Carries a small robot arm on a kiosk's frame. Datum: the arm's vertical axis at the plane of its foot.

- Foot: 124 mm across, with four M6 × 16 screws on a 110 mm circle at 45°, through lugs 8 mm thick, and two 6 × 16 mm dowels on an 84 mm circle, on the x axis. The dowels stay in this part when the arm is lifted off.
- Frame: two rails along x, 40 mm wide, at y ±80, under a 2 mm deck. M8 bolts pass through them at x ±50.
- A cable plug, 22 mm across, comes up through the middle.
- Room between deck and foot: 15 mm at most.
- Load: about 10.5 kg of arm and payload, and up to 90 N m in any direction when a brake stops the arm.
- Splashes from drinks.
- 150 a year.

The arm's foot is smaller than the rail spacing, so this part must bridge 160 mm without flexing noticeably. A solid plate of S235, 12 mm thick, does it. Across the middle a 240 mm disc keeps about 198 mm of metal beside its holes, so 90 N m gives 90,000/(198 × 12²/6) = 19 MPa.

The rail bolts lie 94 mm from the axis. A 240 mm disc leaves 26 mm outside their centres, and their 13 mm heads stay well clear of the foot. They pass 9 mm holes.

The four M6 holes are threaded right through. Each screw has 8 mm left after the lug, more than its diameter. The two 6 mm dowel holes hold their pins by a press fit, so the arm returns to its place after a repair. The plug passes a 30 mm hole.

The blank is laser-cut, then drilled and tapped. Zinc plating, 8 µm, protects it and keeps the seat thin and flat, which paint would not. The dowel holes are drilled undersize and reamed to 6 M7 after plating, since a hole that is only drilled is too wide to grip. An m6 pin then sits 4 to 24 µm tight.

The part in build123d (millimetres):

```python
"""Arm plate."""

import math
from build123d import *

CUT = Mode.SUBTRACT
DOWNWARD = (Align.CENTER, Align.CENTER, Align.MAX)
CLEAR = {2.5: 2.9, 3: 3.4, 4: 4.5, 5: 5.5, 6: 6.6, 8: 9, 16: 17.5}
UP = (0, 0, 1)
RIGHT = (1, 0, 0)
BACK = (0, 1, 0)
SIDES = (1, -1)


def facing(at, way, x_dir=None):
    """A place whose z points along way: where a screw's head bears, or a hole starts."""
    return Location(Plane(at, x_dir=x_dir or (BACK if way[0] else RIGHT), z_dir=way))


def polar(r, angle):
    return r * math.cos(math.radians(angle)), r * math.sin(math.radians(angle))


def on_circle(d, angles, z=0, way=UP):
    return [facing((*polar(d / 2, a), z), way) for a in angles]


def within(frame, places):
    return [frame * p for p in places]


def ring(outer, inner, z0, z1, at=Location(), mode=Mode.ADD):
    turned([(inner, z0), (outer, z0), (outer, z1), (inner, z1)], at, mode)


def outline(points, plane=Plane.XY):
    """A sketch through corners (u, v), or (u, v, radius) where one is rounded."""
    with BuildSketch(plane) as sketch:
        with BuildLine():
            Polyline(*[p[:2] for p in points], close=True)
        make_face()
        for u, v, r in (p for p in points if len(p) == 3):
            fillet(sketch.vertices().sort_by_distance((u, v, 0))[0], r)
    return sketch.sketch


def turned(profile, at=Location(), mode=Mode.ADD):
    """Revolves a profile of (diameter, z) or (diameter, z, radius) about the z axis of a place."""
    plane = Plane(at)
    revolve(outline([(p[0] / 2, *p[1:]) for p in profile], Plane(plane.origin, x_dir=plane.x_dir, z_dir=-plane.y_dir)), Axis(plane.origin, plane.z_dir), mode=mode)


def drill(places, d, depth, start=0):
    with Locations(*[p * Pos(0, 0, -start) for p in places]):
        Cylinder(d / 2, depth, align=DOWNWARD, mode=CUT)


FOOT_CIRCLE = 110
FOOT_LUG = 8
ARM_AT = (-47, 360, 1070)
FOOT_BOLTS = on_circle(FOOT_CIRCLE, (45, 135, 225, 315), FOOT_LUG)
FOOT_DOWELS = on_circle(84, (0, 180))
FOOT_DOWEL_D = 6
DECK_Z = 1058
ARM_RAIL_YS = (ARM_AT[1] - 80, ARM_AT[1] + 80)
ARM_PLATE_D, ARM_PLATE_T, ARM_CABLE_HOLE = 240, ARM_AT[2] - DECK_Z, 30
ARM_PLATE_BOLTS = [facing((ARM_AT[0] + s * 50, y, ARM_AT[2]), UP) for s in SIDES for y in ARM_RAIL_YS]

with BuildPart() as part:
    ring(ARM_PLATE_D, ARM_CABLE_HOLE, -ARM_PLATE_T, 0)
    drill(within(Pos(ARM_AT).inverse(), ARM_PLATE_BOLTS), CLEAR[8], ARM_PLATE_T)
    drill(FOOT_BOLTS, 6, ARM_PLATE_T, FOOT_LUG)
    drill(FOOT_DOWELS, FOOT_DOWEL_D, ARM_PLATE_T)

result = part.part
```
